Four 690 V breaker poles stand in a case of two halves, parted at the contacts' pivot pins, 8 x 62 mm; design the front half, 2,000 a year, to meet a rear half 288 wide with tongues 4 wide and 5 high between the poles, widened to 9 mm rounds at the six bolts there. With x from the middle and z from the shelf, the case spans z 42 to 300, and the poles, at x ±35 and ±105, need 56 mm of width from z 90 up, open above for arc chutes. Links with 16.2 mm long pins leave each pole forward between z 166 and 207, a spring frame passes at x 0 to 70, z 57 to 79, with screw heads 2.8 mm proud on both sides and a 32 mm spring at z 52 to 84, and the front face, 52 mm before the parting, carries the mechanism and the drive shaft's bearings; a fault loads each pole's links with an estimated 7 kN, and 16 mm of creepage must part the poles.

Arc gas, 690 V and a mechanism bolted to the front call for a stiff insulator that doesn't melt, so the half is pressed from SMC, its walls with 0.6° of draft.

The parting plane cuts the pivots' 8 mm bores in half, so complete poles are laid in and shut in by the other half. At 70 mm pitch, 56 mm chambers leave walls of 14 mm. Between the pins' ends a flat joint would give only 70 - 62 = 8 mm of creepage. Grooves 5.3 mm deep take the rear half's tongues and add 10 mm.

The front wall is 10 mm thick. Its link windows are at most 18.6 mm wide, little more than the pins need, so that the gas leaves through the chutes. One large opening lets the spring frame through. Sixteen holes of 7.2 mm take self-tapping steel bushes for mechanism and bearings, as the links' pull acts on these screws.

The part in CadQuery (millimetres):

```python
"""Front case. y counts to the rear, and the parting lies at y 140."""

import cadquery as cq


def spaced(count, pitch, middle=0):
    return [middle + (k - (count - 1) / 2) * pitch for k in range(count)]


SIDES = (-1, 1)
SHEET = 3  # steel plates, and their inner bend radius
DRAFT = 0.6
CLEAR = {3: 3.4, 4: 4.5, 5: 5.5, 6: 6.6, 8: 9}  # clearance holes
POLE_PITCH = 70
POLES = spaced(4, POLE_PITCH)
MID = POLES[2]  # middle of fascia, beam and mechanism
PLUG_SCREWS = [(x, 293) for x in (-118, -22, 118)]
CASE_X, CASE_Z = 144, (42, 300)
CASE_FRONT = 88
CASE_SPLIT = 140
CASE_WALL = 10
CHAMBER_W, CHAMBER_Z = 56, 90
CELLAR_Z = (48, 85)
CASE_BOLTS = [(x, z) for x in (-138, -70, 0, 70, 138) for z in (165, 280)] + [(-138, 60), (138, 60)]
BODY_PLATE_SCREWS = [(y, z) for y in (118, 162) for z in (72, 250)]
CARRIER_PIVOT = (140, 108)
CHUTE_Y = 137
CHUTE_SCREWS = [(0, -44), (0, 44)]
FRAME_GAP = 64
FRAME_X = (MID - FRAME_GAP / 2 - SHEET, MID + FRAME_GAP / 2 + SHEET)  # outer faces
FOOT_SCREWS, STRAP_SCREW = [(11, z) for z in (147, 173, 240, 272)], (23, 150)  # from the plate's outer face
POLE_SHAFT = (70, 205)
BEARINGS = (-88, -14, 88)
BEARING_SCREWS = (-14, 14)
NEUTRAL_SCREW = (-139, 209)
FASCIA_WELLS, FASCIA_EARS = [(139, 185), (139, 262)], [(-84, 60), (-84, 262)]
UNIT_X = -33
UNIT_EARS = [(UNIT_X, 52), (UNIT_X, 258)]
P_CLIP_BORE = 10
P_CLIP_EAR = 5
AUX_LOOM_X = -71  # where it runs down
AUX_CLIPS = [(AUX_LOOM_X + P_CLIP_BORE / 2 + P_CLIP_EAR, z) for z in (228, 170)]
SENSOR_PORT, SENSOR_PORT_D = (UNIT_X, 63), 13  # in the front case, just over the trip unit's lower standoff


def rect(u0, u1, v0, v1, r):
    """A rectangle with rounded corners."""
    return (
        cq.Sketch()
        .push([((u0 + u1) / 2, (v0 + v1) / 2)])
        .rect(u1 - u0, v1 - v0)
        .reset()
        .vertices()
        .fillet(r)
    )


CASE_BUSH_D = 8
CASE_BUSH_L = 7


def beside_frame(*points):
    return [(x + s * out, z) for x, s in zip(FRAME_X, SIDES) for out, z in points]


def link_window(x):
    """Only as large as links, pin and lever need: the arc gas is to leave through the chute."""
    half = [(7.2, 166), (7.2, 173), (9.3, 173), (9.3, 197.8), (4, 197.8), (4, 207.5)]
    points = [(x + u, z) for u, z in half] + [(x - u, z) for u, z in half[::-1]]
    return cq.Sketch().polygon(points + points[:1]).vertices().fillet(0.9)


inside = CASE_FRONT + CASE_WALL
depth = CASE_SPLIT - CASE_FRONT
split = cq.Workplane("XZ", origin=(0, CASE_SPLIT, 0))
front = cq.Workplane("XZ", origin=(0, CASE_FRONT, 0))

part = split.placeSketch(rect(-CASE_X, CASE_X, *CASE_Z, 3)).extrude(depth, taper=DRAFT)

# Chambers, and cored pockets under them
chambers = [rect(x - CHAMBER_W / 2, x + CHAMBER_W / 2, CHAMBER_Z, CASE_Z[1] + 5, 2) for x in POLES]
cellars = [rect(a, b, *CELLAR_Z, 3) for a, b in ((-133, -76), (-68, -11), (81, 133))]
for pocket in chambers + cellars:
    part = part.cut(
        split.placeSketch(pocket)
        .extrude(CASE_SPLIT - inside, taper=DRAFT)
        .faces("<Y")
        .edges()
        .fillet(1.2)
    )

# The wide one takes the closing spring, and is open to the front
spring_cellar = rect(FRAME_X[0] - 4, FRAME_X[1] + 4, CELLAR_Z[0], CELLAR_Z[1] + 1, 3)
part = part.cut(split.placeSketch(spring_cellar).extrude(depth, taper=DRAFT))
part = part.cut(split.pushPoints([SENSOR_PORT]).circle(SENSOR_PORT_D / 2).extrude(depth, taper=DRAFT))

for x in POLES:
    part = part.cut(
        cq.Workplane("XZ", origin=(0, inside, 0))
        .placeSketch(link_window(x))
        .extrude(CASE_WALL, taper=DRAFT)
    )

# Grooves for the tongues: they locate the halves, shield the bolts,
# and lengthen the creepage path from pole to pole
play = 0.15
walls = spaced(len(POLES) - 1, POLE_PITCH)
part = part.cut(
    split.pushPoints([p for p in CASE_BOLTS if p[0] in walls])
    .circle((9 + 2 * play) / 2)
    .extrude(5.3, taper=DRAFT)
)
for x in walls:
    groove = rect(x - 2 - play, x + 2 + play, CHAMBER_Z - play, CASE_Z[1] - 4 + play, 1)
    part = part.cut(split.placeSketch(groove).extrude(5.3, taper=DRAFT))

# Case bolts
part = part.cut(split.pushPoints(CASE_BOLTS).circle((CLEAR[4] + 1) / 2).extrude(depth, taper=DRAFT))
part = part.cut(front.pushPoints(CASE_BOLTS).circle(7.6 / 2).extrude(-5, taper=DRAFT))

# Inserts in the front wall: for the mechanism's feet and the pole shaft's bearings, and for the standoffs
feet = beside_frame(*FOOT_SCREWS, STRAP_SCREW)
bearings = [(x, POLE_SHAFT[1] + v) for x in BEARINGS for v in BEARING_SCREWS]
standoffs = [NEUTRAL_SCREW, *FASCIA_WELLS, *FASCIA_EARS, *UNIT_EARS]
part = part.cut(
    front.pushPoints(feet + bearings).circle((CASE_BUSH_D - 0.8) / 2).extrude(-(CASE_BUSH_L + 0.5))
)
part = part.cut(front.pushPoints(standoffs + PLUG_SCREWS + AUX_CLIPS).circle(4 / 2).extrude(-6.5))

# Carrier pivots
for x in POLES:
    part = part.cut(
        cq.Workplane("YZ", origin=(x, 0, 0))
        .pushPoints([CARRIER_PIVOT])
        .circle(8 / 2)
        .extrude(31.2, both=True)
    )

# Insert holes in the sides, and holes for the chutes' tapping screws in the top
for s in SIDES:
    part = part.cut(
        cq.Workplane("YZ", origin=(s * CASE_X, 0, 0))
        .pushPoints(BODY_PLATE_SCREWS)
        .circle(6 / 2)
        .extrude(-s * 6.5)
    )
part = part.cut(
    cq.Workplane("XY", origin=(0, 0, CASE_Z[1]))
    .pushPoints([(x, CHUTE_Y + v) for x in POLES for _, v in CHUTE_SCREWS])
    .circle(2.9 / 2)
    .extrude(-11)
)

result = part
```
